A carriage beam hangs on a swivel boss under a 3 mm steel shelf. An arc slot outboard of the boss weakens that shelf, and the swivel's pitching moment has to get past it. Design the rib that does this. One goes on each side of the boss, and with two swivels we need 1,200 a year.

Datum: the corner where the shelf's underside meets the upright web. The bend there has a 3 mm inside radius. The boss is 36 mm across, its axis is 27 mm from the web, and it reaches 19 mm below the shelf. The beam's end wall stands 103 mm from the web. A stop pin swings through the slot and crosses the rib's line between 58 and 70 mm from the web; its tip hangs 5 mm below the shelf. Braking and the hanging load together put up to 70 N m on the pair, taken about the web.

The rib has to tie web, boss, shelf and end wall together, so it is a flat 103 mm strip that touches all four and is welded to them. It is laser cut from 3 mm S355, the thickness of the shelf it joins. At 22 mm deep it covers the boss's full 19 mm, with room for the weld's end.

The stop pin decides the top edge. A notch 6 mm deep, from 56 to 73 mm, lets the 5 mm tip swing through. Its ends slope and its corners are rounded at 5 mm, to spread the stress. A 3 mm corner is cut off to clear the bend beside the web.

The notch is the weak section, with 16 mm of depth left. The end wall reacts with 70 / 0.103 = 680 N, which gives 680 x 47 mm = 32 N m at the notch's near end. Half of that on 3 x 16² / 6 = 128 mm³ is 125 MPa, without counting the shelf's help.

CAD program (CadQuery, mm):

```python
"""Shelf rib. Welded to web, boss, shelf and the beam's end wall, y upward; it takes the drive's pitching moment past the stop slot."""

import cadquery as cq

BEAM_L = 740
SHEET = 1
PLATE = 3
SWIVEL_X = 293
WEB_X = 263
RIB_H = 22  # under the shelf, on both sides of the swivel's boss

RIB_L = BEAM_L / 2 - SHEET - WEB_X - PLATE
RIB_NOTCH, RIB_NOTCH_H = (SWIVEL_X + 29, SWIVEL_X + 46), 6  # for the tip of the stop pin

start, end = (x - WEB_X - PLATE for x in RIB_NOTCH)
rib = (
    cq.Workplane("XY")
    .polyline([
        (0, -RIB_H),
        (RIB_L, -RIB_H),
        (RIB_L, 0),
        (end + 3, 0),
        (end, -RIB_NOTCH_H),
        (start, -RIB_NOTCH_H),
        (start - 3, 0),
        (PLATE, 0),
        (0, -PLATE),
    ])
    .close()
    .extrude(PLATE)
    .edges("|Z")
    .edges(cq.selectors.BoxSelector((start - 1, -RIB_NOTCH_H - 1, 0), (end + 1, -RIB_NOTCH_H + 1, PLATE)))
    .fillet(5)
)

result = rib
```
